Design the rear half of a metal case round twelve RJ45 ports. Datum: middle of its outer face, depths inward.

Ports: two rows of six at 15.5 mm, 11.9 x 6.8, floors 6.5 from the middle, latches outward. Latch slots are 6.3 wide to 15.1 and 4.06 to 16.3, caught 2.4 deep. A 92.6 x 9.8 x 0.5 number strip sits between the rows.

Inside, two circuit boards 97 wide begin 1.35 deep, their facing sides 1 above and below the middle. The case carries their edges. The jacks on them reach 17.1 from the middle.

The front half's rim, 102.6 x 37.4, lies 8 deep. It takes M2 countersunk screws above and below its middle, 20.3 deep.

The case slides into a steel channel 40.5 high, at 107 pitch, and must snap into slots 14 x 3.3, 27.65 deep, 29.3 each side, top and bottom. An M2.5 screw passes 30.3 right, 20.3 deep.

Earth leads have 6.3 x 0.8 push-on terminals. Plugs pull 50 N. 20,000 a year.

Latch ledges, earth tabs and snaps in one conducting piece call for a zinc die casting, nickel plated. The face is 1.2 mm thick, and 2.4 where the latches catch.

The skirt laps the front half by 1 mm. From it three tongues run forward on each long side. The middle ones, 14 wide, take the M2 screws. The outer four carry barbs 0.5 high. They are about 1.1 thick at the root and 17.5 long up to the barb, so giving way by 0.35 strains them 1.5 × 1.1 × 0.35 / 17.5² = 0.19%.

Two ribbed tabs stand at opposite corners, 7.9 long, with a detent hole for the terminal. Their draft is only 0.5°, so they keep their size where the terminal grips.

Four lugs hold the number strip in a raised rim. A window through the face under each lug lets the die form it without a slide. The holes repeat on both sides, so the shell fits either way up.

The model, in CadQuery:

```python
"""Rear shell."""

from math import copysign, radians, tan
import cadquery as cq

PANEL_H = 43.65
SLOT, SLOT_Y, SLOT_PITCH = (14, 3.3), 6.85, 29.3
LOCK_X, LOCK_Y = 30.3, 14.2
PORTS, PORT_PITCH, PORT_W, PORT_H, FLOOR = 6, 15.5, 11.9, 6.8, 6.5
LATCH_W, LATCH_TOP, KEY_W, KEY_TOP = 6.3, 15.1, 4.06, 16.3
CATCH_Y = 2.4
LEAD_ANGLE = 30
MODULE_D, SEAM_Y, FACE_T = 34.5, 8, 1.2
LAP, LAP_PLAY = 1, 0.1  # the rear shell laps the seam
DRAFT_OUT, DRAFT_IN = 0.6, 1.2
ROOM, ROOM_R, ROOT_R = (97.3, 34.6), 0.6, 0.3  # inside, at the face
REAR, FRONT, SHELL_R = (106.2, 40.2), (102.6, 37.4), 0.8  # outside, at the open end
SHELL_PLAY, EDGE_R, LAND = 0.2, 0.4, 0.3
REAR_D, TONGUE_W, MID_TONGUE_W, TONGUE_HOLE = 29.2, 10.6, 14, 3
BARB_W, BARB_H, BARB_PLAY = 9, 0.5, 0.35
CHANNEL_X, CHANNEL_H, STRAP_Y = 50.3, 27, 26
SHELL_SINK = 4.4
SHELL_HOLE = 2.9
RAIL_W, RAIL_END = 1, 4  # carries the boards' edges
TAB_X, TAB_Z, TAB, TAB_L, TAB_LEAD = 48.7, 16.4, (6.3, 0.8), 7.9, 0.7  # quick-connect tab 6.3 x 0.8 to IEC 61210
TAB_DRAFT = 0.5  # the tab has its size where the terminal grips
TAB_RIB, TAB_GROOVE, TAB_RIB_L = (0.8, 1.3), (2.4, 0.15), 7  # the rib passes between the terminal's rolls
DETENT_D, DETENT_Y = 1.7, 4.5  # the terminal's dimple drops into a hole, so far from the tip
LABEL, LABEL_RIM, LABEL_RIM_H, LABEL_PLAY = (92.6, 9.8, 0.5), (95, 12), 1.5, 0.2
CLIP = (2.6, 1.2)
BOARD_Z = 1
SIDES, TURNS = (1, -1), (0, 180)


def row(count, pitch):
    return [(i - (count - 1) / 2) * pitch for i in range(count)]


PORT_XS = row(PORTS, PORT_PITCH)
CLIPS = [(x * PORT_PITCH, z * (LABEL[1] / 2 + LABEL_PLAY - CLIP[1] / 2)) for x in SIDES for z in SIDES]
BARB_Y = MODULE_D - SLOT_Y - SLOT[1] / 2 + BARB_PLAY


def prism(y0, y1, size, at=((0, 0),), taper=0, r=0, end_r=0):
    """Rectangles at the places (x, z), extruded from y0 to y1 and narrowing by the taper."""
    start = cq.Plane((0, y0, 0), (1, 0, 0), (0, y1 - y0, 0))
    sketch = cq.Sketch().rect(*size)
    if r:
        sketch = sketch.vertices().fillet(r)
    block = cq.Workplane(start).placeSketch(sketch).extrude(abs(y1 - y0), taper=taper)
    if end_r:
        block = block.faces(">Y" if y1 > y0 else "<Y").edges().fillet(end_r)
    return cq.Workplane("XY").newObject([block.val().moved(cq.Location((x, 0, z))) for x, z in at])


def slope(depth, angle):
    return depth * tan(radians(angle))


TONGUE_Z = REAR[1] / 2 - slope(REAR_D - MODULE_D + LOCK_Y, DRAFT_OUT)


def clip_windows():
    """The core reaches through the face to form the underside of each clip."""
    under = -LABEL[2] - SHELL_PLAY
    return prism(FACE_T, under, [side + 2 * slope(FACE_T - under, DRAFT_IN) for side in CLIP], CLIPS, taper=DRAFT_IN)


def shell_face(body, depth):
    """What both shells have: the room for the jacks, twelve ports, and the rim that holds the number strip."""
    def ports(y0, y1, width, top, grow, taper):
        return prism(y0, y1, (width + grow, top - FLOOR + grow), [(x, s * (top + FLOOR) / 2) for x in PORT_XS for s in SIDES], taper=taper)

    grow = 2 * slope(depth - CATCH_Y, DRAFT_IN)
    for end, height in (CATCH_Y, ROOM[1]), (FACE_T, 2 * LATCH_TOP):  # the latch catches behind the ledge between these two
        body = body.cut(prism(depth, end, (ROOM[0] + grow, height + grow), taper=DRAFT_IN, r=ROOM_R + grow / 2, end_r=ROOT_R))
    body = body.union(prism(FACE_T, RAIL_END, (RAIL_W + LAND, 2 * BOARD_Z - SHELL_PLAY), [(s * (ROOM[0] - RAIL_W + LAND) / 2, 0) for s in SIDES], taper=DRAFT_IN))
    for width, top in (PORT_W, FLOOR + PORT_H), (LATCH_W, LATCH_TOP), (KEY_W, KEY_TOP):  # drafted inward from a chamfered mouth
        body = body.cut(ports(CATCH_Y, 0, width, top, 2 * slope(CATCH_Y - LAND, DRAFT_IN), DRAFT_IN))
        body = body.cut(ports(0, LAND, width, top, 2 * slope(LAND, LEAD_ANGLE), LEAD_ANGLE))
    body = body.union(prism(0, -LABEL_RIM_H, LABEL_RIM, taper=DRAFT_IN))
    body = body.cut(prism(-LABEL_RIM_H, 0, [side + 2 * LABEL_PLAY for side in LABEL[:2]], taper=DRAFT_IN))
    body = body.union(prism(-LABEL[2] - SHELL_PLAY, -LABEL_RIM_H, (CLIP[0], CLIP[1] + LAND), [(x, z + copysign(LAND / 2, z)) for x, z in CLIPS], taper=DRAFT_IN))
    return body.cut(clip_windows())


def rear_outside():
    """The rear shell's block, with a channel down each end as far as the strap."""
    block = prism(REAR_D, 0, REAR, taper=DRAFT_OUT, r=SHELL_R, end_r=EDGE_R)
    return block.cut(prism(0, STRAP_Y, (CHANNEL_H, CHANNEL_H), [(s * (CHANNEL_X + CHANNEL_H / 2), 0) for s in SIDES], taper=DRAFT_OUT, r=SHELL_R))


top, spread = REAR[1] / 2, 2 * slope(REAR_D - SEAM_Y, DRAFT_IN)
shell = rear_outside()
shell = shell.cut(prism(REAR_D, SEAM_Y, [side + 2 * LAP_PLAY + spread for side in FRONT], taper=DRAFT_IN))
notches = (MID_TONGUE_W / 2, SLOT_PITCH - TONGUE_W / 2), (SLOT_PITCH + TONGUE_W / 2, FRONT[0] / 2 + LAP_PLAY)
for a, b in notches:  # three tongues stay on each long side
    shell = shell.cut(prism(REAR_D, SEAM_Y + LAP, (b - a + spread, PANEL_H), [(s * (a + b) / 2, 0) for s in SIDES], taper=DRAFT_IN))
for s in SIDES:  # barbs that snap into the frame's slots
    barb = (
        cq.Workplane("YZ", origin=(s * SLOT_PITCH, 0, 0))
        .polyline([(BARB_Y, top - BARB_H), (REAR_D, top - BARB_H), (REAR_D, top), (BARB_Y + LAND, top + BARB_H), (BARB_Y, top + BARB_H)])
        .close()
        .extrude(BARB_W / 2, both=True)
    )
    shell = shell.union(barb).union(barb.mirror("XY"))
shell = shell_face(shell, SEAM_Y)
for s in SIDES:  # ribbed ground tabs for a flat push-on terminal
    x, face = -s * TAB_X, TAB_Z + TAB[1] / 2
    shell = shell.union(prism(0, -TAB_L, [side + slope(TAB_L, TAB_DRAFT) for side in TAB], [(x, s * TAB_Z)], taper=TAB_DRAFT))
    shell = shell.cut(prism(-TAB_L, 0, (TAB_GROOVE[0], 2 * TAB_GROOVE[1]), [(x, s * face)], taper=DRAFT_OUT))
    shell = shell.union(prism(0, -TAB_RIB_L, TAB_RIB, [(x, s * (TAB_Z + TAB_RIB[1] / 2))], taper=DRAFT_OUT))
shell = (
    shell.faces("<Y")
    .edges()
    .filter(lambda edge: abs(abs(edge.Center().x) - TAB_X) > TAB[0] / 2 - LAND)
    .chamfer(TAB_LEAD)
)

# both sides alike, so that the shell goes on either way up
holes = (
    cq.Workplane("XY")
    .moveTo(LOCK_X, MODULE_D - LOCK_Y)
    .circle(TONGUE_HOLE / 2)
    .moveTo(-TAB_X, DETENT_Y - TAB_L)
    .circle(DETENT_D / 2)
    .extrude(top)
)
screw = (
    cq.Workplane("XZ", origin=(0, MODULE_D - LOCK_Y, 0))
    .polyline([
        (0, 0),
        (SHELL_HOLE / 2, 0),
        (SHELL_HOLE / 2, TONGUE_Z - (SHELL_SINK - SHELL_HOLE) / 2),
        (SHELL_SINK / 2, TONGUE_Z),
        (SHELL_SINK / 2, PANEL_H / 2),
        (0, PANEL_H / 2),
    ])
    .close()
    .revolve(360, (0, 0), (0, 1))
)
for turn in TURNS:
    for tool in (holes, screw):
        shell = shell.cut(tool.rotate((0, 0, 0), (0, 1, 0), turn))

result = shell
```
